A home chessboard has a playing field of thin wooden tiles in a mitred frame. This part lies under the field and carries it to the frame.

- Datum: the frame's underside and the board's centre.
- Frame: opening 389 mm square. Each rail has a groove 9 mm deep, from 12.9 to 23.1 mm above the datum. The mitres must close before anything bottoms.
- Above: a 384 mm square field and its border strips, all 3 mm thick, with their top at 30 mm. The strips are trimmed together with this part; the visible joint to the frame may be 0.2 mm wide at most.
- Below: a 3 mm balancing layer, which must stay above the datum.
- Load: a 200 N hand at the middle, with less than 1 mm of sag. The 35 N board is also lifted by one rail.
- Timber moisture swings by 4 points a year; the part must hold the tiles still.
- 60 a year.

The tiles need a base that hardly moves with moisture, which rules out solid wood. I use 18 mm birch plywood, with its top at 27 mm and its underside at 9 mm, which leaves 6 mm under the balancing layer.

The edge is a tongue 10 mm thick in the 10.2 mm groove. It measures 405 mm over all, so it enters each rail by 8 mm and stops 1 mm short of the floor. Rebates on both faces form it, so variation in the sheet does not reach the fit.

The upper shoulders are 388.8 mm apart, for a 0.1 mm glue line at the visible joint. The lower ones are hidden and get 0.5 mm a side, at 388 mm.

Supported on four edges, it sags 0.0116 x 200 x 389² / (7,000 x 18³ / 12) = 0.1 mm. Lifting by one rail puts 35 N x 195 mm on the tongue, about 1 MPa.

The blank is sawn oversize and routed after the field is glued on, so that the tongue follows the field.

The model, in FreeCAD:

```python
"""Backer. Z = 0 is its own underside, 9 mm above the frame's; X and Y start from the board's centre."""

import FreeCAD as App
import Part
from FreeCAD import Vector

RANKS = 8
SQUARE = 48                 # suits a king with a base of 36 to 38
FIELD = RANKS * SQUARE
BORDER = 2.5                # the pale line, from the field to the frame
OPENING = FIELD + 2 * BORDER
FIT = 0.2                   # between glued faces, both sides together
PLAY = 0.5                  # a side, on hidden edges that must not hold the mitres open
PANEL = OPENING - FIT       # over the border strips and the backer's upper shoulders
UNDERSIDE = OPENING - 2 * PLAY      # over the lower shoulders and the balancing layer
BACKER_T = 18
TONGUE_L = 8                # into each rail
TONGUE_T = 10
BACKER = OPENING + 2 * TONGUE_L
SHOULDER_T = (BACKER_T - TONGUE_T) / 2


def square_layer(side, thickness, z):
    return Part.makeBox(side, side, thickness, Vector(-side / 2, -side / 2, z))


# Plywood, rebated on both faces, so that the sheet's thickness doesn't decide the tongue's
lower = square_layer(UNDERSIDE, SHOULDER_T, 0)
tongue = square_layer(BACKER, TONGUE_T, SHOULDER_T)
upper = square_layer(PANEL, SHOULDER_T, SHOULDER_T + TONGUE_T)
backer = lower.fuse(tongue).fuse(upper).removeSplitter()

result = backer
Part.show(result)
```
